- Admits a small, fixed flow of room air, about 1.2 L/min, into a vacuum pump that handles water and ethanol vapour. No metal may touch the gas.
- Datum: plain face of the pump's G1/8 port, thread 10.5 mm deep, sealed by a 12 × 1.5 mm O-ring.
- A hood with a 20.4 mm hole surrounds the fitting 5 to 7 mm out from the datum.
- A screw cap opens and shuts the air: M14 × 1 thread, skirt bore 16.7 mm, inner lip 15.9 mm, flat ceiling 30.3 mm out when shut. Its mouth is then 16.3 mm out, the lip's catching edge 17.45 mm and the start of its thread 22.1 mm.
- The cap seals on a 4 × 1.5 mm O-ring, is held by friction on a 14 × 1.5 mm O-ring, and must stop after three quarters of a turn without coming off.
- Fitted by hand.
- 2,000 a year.

Nearly every feature is round, and the threads and grooves must be clean, so I turn it from PVDF bar, which resists both vapours. A split mould would leave a parting line across them.

With vacuum behind it, a 0.4 mm hole passes 0.126 mm² × 0.2 L/s per mm² × 0.8 = 1.2 L/min. A 4 mm bore from the port end leaves only about 2.6 mm of that fine hole to drill.

A collar 1.2 mm long squeezes the port's O-ring by a fifth. The cap seal lies in a groove whose floor is 1.2 mm below the tip of a 4.3 mm nozzle, on which it is stretched. The friction ring sits in a 14 mm groove and is squeezed by a tenth.

A 16.5 mm land catches the cap's lip after 0.75 mm of travel, which is three quarters of a turn. Twelve milled flats give fingers a grip.

The part in CadQuery (millimetres):

```python
"""Ballast body."""

import math
import cadquery as cq

gland = 1.2
g18_d = 9.73
g18_l = 9
grip_d = 19.5
grip_l = 16
cap_thread = (14, 1)
nose_z = 30.3


def tan(degrees):
    return math.tan(math.radians(degrees))


def turned(profile):
    """Revolves points (radius, height)."""
    return cq.Workplane("XZ").polyline(profile).close().revolve(360, (0, 0, 0), (0, 1, 0))


g18_stub = [(g18_d / 2 - 0.7, -g18_l), (g18_d / 2, -g18_l + 0.7), (g18_d / 2, -2), (4.2, -2), (4.2, 0)]
g18_collar = [(6.1, 0), (6.1, gland)]  # carries the O-ring, and sets its squeeze on the port's plain face
facet_z, facet_af, orifice_d, ballast_bore, ballast_depth = 5, 18.7, 0.4, 4, 36
cap_z = grip_l + 0.3
cap_turn = 270
neck_r = 7.8
lip_h = 1.15
land_r = 8.25
friction_d = 14
land_z = cap_z + lip_h + cap_thread[1] * cap_turn / 360
friction_z, relief_r, relief_z, rim_z = land_z + 1.8, 6.3, (21.7, 23.2), nose_z - 0.4
nozzle_r, seat_w, seat_z = 2.15, 2, nose_z - gland  # the seal lies in a groove, stretched on the nozzle
ballast_rim = [(cap_thread[0] / 2, rim_z - 0.6), (cap_thread[0] / 2 - 0.6, rim_z)]
ballast_nose = [*ballast_rim, (nozzle_r + seat_w, rim_z), (nozzle_r + seat_w, seat_z), (nozzle_r, seat_z), (nozzle_r, nose_z)]
ballast_profile = [*g18_stub, *g18_collar, (grip_d / 2, gland), (grip_d / 2, grip_l), (neck_r, grip_l), (neck_r, land_z), (land_r, land_z), (land_r, friction_z - 1),
                   (friction_d / 2, friction_z - 1), (friction_d / 2, friction_z + 1), (neck_r, friction_z + 1), (neck_r, relief_z[0]),
                   (relief_r, relief_z[0]), (relief_r, relief_z[1]), (cap_thread[0] / 2, relief_z[1]), *ballast_nose]

facet_r = facet_af / 2 / math.cos(math.radians(15))
facet_corners = [(facet_r * math.cos(math.radians(a)), facet_r * math.sin(math.radians(a))) for a in range(0, 360, 30)]
facets = (
    cq.Workplane("XY")
    .workplane(offset=facet_z)
    .circle(grip_d)
    .polyline(facet_corners)
    .close()
    .extrude(grip_l - facet_z)
)
bore_end = ballast_depth - g18_l
bore = turned([(0, -g18_l), (ballast_bore / 2, -g18_l), (ballast_bore / 2, bore_end), (0, bore_end + ballast_bore / 2 / tan(70))])
orifice = cq.Workplane("XY").circle(orifice_d / 2).extrude(nose_z + 1)

body = turned([(0, -g18_l), *ballast_profile, (0, nose_z)]).cut(facets).cut(bore).cut(orifice)

result = body
```
